Job: the turning ring of a reducer's output bearing, to which a robot link is bolted. Heights are from its rear face.

- Link: register 80 mm h7; twelve M3 screws pass right through from the front on a 74 mm circle, 30° apart.
- Flexspline flange on the rear face: spigot 61.98 across, 1.1 high. Four M3 screws come through it, 90° apart and midway between link screws, reaching 5 mm in. A 63 × 1.5 O-ring seals this joint.
- Rollers: 36 of 4.5 × 4.3, crossed at ±45°, on a 60.6 mm circle at height 7, up to 520 N each.
- Inner ring: 60 mm outside. Its seal track ends at 16.2.
- Rotary seal 60 × 68 × 4, fitted from the front.
- The motor plate stands at 23.5, and the link screws' heads must clear it.

The link tilts it with up to 100 N m. We build 5,000 a year.

Bearing, register and bolt flange share one ring of 100Cr6. It is forged, tempered to 30 HRC, turned, drilled and tapped; then the raceway is induction hardened and the fits are ground.

The tight place is between raceway and link holes. With 3.4 mm holes, 1.7 mm of steel stands behind the V's relief. The raceway is hardened 0.85 deep and then ground by 0.15; the relief is not ground, so over 0.8 of tough core is left there. The seal's seat, 68 across, leaves 1.3 to the same holes.

The V's mouth ends at 9.9. A shoulder follows up to 11.7, then the seat, 4.3 deep for the 4 mm seal, which makes the ring 16 high. Screw heads on it end at 19, well under the motor plate.

The bore of 61.2 runs 0.6 clear of the inner ring. At the rear, a 62 mm recess centres the flange, and a groove 1.1 deep squeezes the 1.5 cord by 0.4.

The model, in build123d:

```python
"""Outer ring."""

from math import radians, sqrt, tan
from build123d import *

OUTSIDE_D = 80  # output register, h7
OUTER_H = 16
EDGE = 0.4  # chamfer of outer edges
BREAK = 0.2  # chamfer of hole mouths and small edges
SCREW_D = 3
SCREW_CORE = 2.5
THREAD_DEPTH = 6
CORE_DEPTH = 7
DRILL_POINT = 140
OUTER_PCD = 74
OUTER_HOLES = 12
OUTER_HOLE_D = 3.4  # ISO 273, medium, for M3
REAR_SCREWS = 4
REAR_ANGLE = 45
FLANGE_PILOT_D = 62
FLANGE_PILOT_H = 1.1
INNER_D = 60  # also the seal's track, which is hardened with the raceway
OUTER_BORE = 61.2
RACE_Z = 7  # above the outer ring's rear face
RELIEF_W = 1  # grinding relief at the root of each V
RELIEF_DEPTH = 0.1
ROLLER_D = 4.5  # chosen from grades 0.002 apart, which sets the preload
ROLLER_PCD = (INNER_D + OUTER_BORE) / 2
VEE = ROLLER_D / sqrt(2)  # from the roller circle to the root of each V
SEAL_D = 68  # at 70 the seat would leave only a skin beside the mounting holes, and their chamfers would break into it
SEAL_W = 4
SEAT_DEPTH = SEAL_W + 0.3  # DIN 3760, with the seat 68 H8
SEAT_LEAD = (0.2, 0.75)  # radial and deep, 15 degrees: wider than the seal's free rim of 68.35
SEAT_FILLET = 0.5
FLANGE_GROOVE = (64.1, 68.1, 1.1)  # inside, outside, deep: for an O-ring 63 x 1.5


def vee(side, land_d, z):
    """Section of a raceway with its relief, from the rear to the front; side 1 is the outer ring's, -1 the inner ring's."""
    root = ROLLER_PCD / 2 + side * VEE
    mouth, half = abs(root - land_d / 2), RELIEF_W / 2
    edge, floor = root - side * half, root + side * RELIEF_DEPTH
    return [(land_d / 2, z - mouth), (edge, z - half), (floor, z - half), (floor, z + half), (edge, z + half), (land_d / 2, z + mouth)]


def blind_thread(depth=THREAD_DEPTH, core_depth=CORE_DEPTH):
    """An M3 hole down from z = 0: chamfer, thread, core hole and drill point."""
    r, core = SCREW_D / 2, SCREW_CORE / 2
    point = core / tan(radians(DRILL_POINT / 2))
    with BuildPart(mode=Mode.PRIVATE) as hole:
        with BuildSketch(Plane.XZ):
            Polygon((0, 0), (0, -core_depth - point), (core, -core_depth), (core, -depth), (r, -depth), (r, -BREAK), (r + BREAK, 0), align=None)
        revolve(axis=Axis.Z)
    return hole.part


outside, bore, seat, pilot = OUTSIDE_D / 2, OUTER_BORE / 2, SEAL_D / 2, FLANGE_PILOT_D / 2
floor, pilot_depth = OUTER_H - SEAT_DEPTH, FLANGE_PILOT_H + BREAK
thread = blind_thread()
with BuildPart() as ring:
    with BuildSketch(Plane.XZ) as section:
        Polygon(
            (pilot + BREAK, 0), (outside - BREAK, 0), (outside, BREAK), (outside, OUTER_H - EDGE), (outside - EDGE, OUTER_H),
            (seat + SEAT_LEAD[0], OUTER_H), (seat, OUTER_H - SEAT_LEAD[1]), (seat, floor), (bore, floor),
            *vee(1, OUTER_BORE, RACE_Z)[::-1],
            (bore, pilot_depth), (pilot, pilot_depth), (pilot, BREAK), align=None)
        fillet(section.vertices().sort_by_distance((seat, floor, 0))[0], SEAT_FILLET)
    revolve(axis=Axis.Z)
    with BuildSketch():
        Circle(FLANGE_GROOVE[1] / 2)
        Circle(FLANGE_GROOVE[0] / 2, mode=Mode.SUBTRACT)
    extrude(amount=FLANGE_GROOVE[2], mode=Mode.SUBTRACT)
    with Locations((0, 0, OUTER_H)), PolarLocations(OUTER_PCD / 2, OUTER_HOLES, -REAR_ANGLE):
        CounterSinkHole(OUTER_HOLE_D / 2, OUTER_HOLE_D / 2 + BREAK, OUTER_H, 90)
    with PolarLocations(OUTER_PCD / 2, REAR_SCREWS):
        add(thread, rotation=(180, 0, 0), mode=Mode.SUBTRACT)

result = ring.part
```
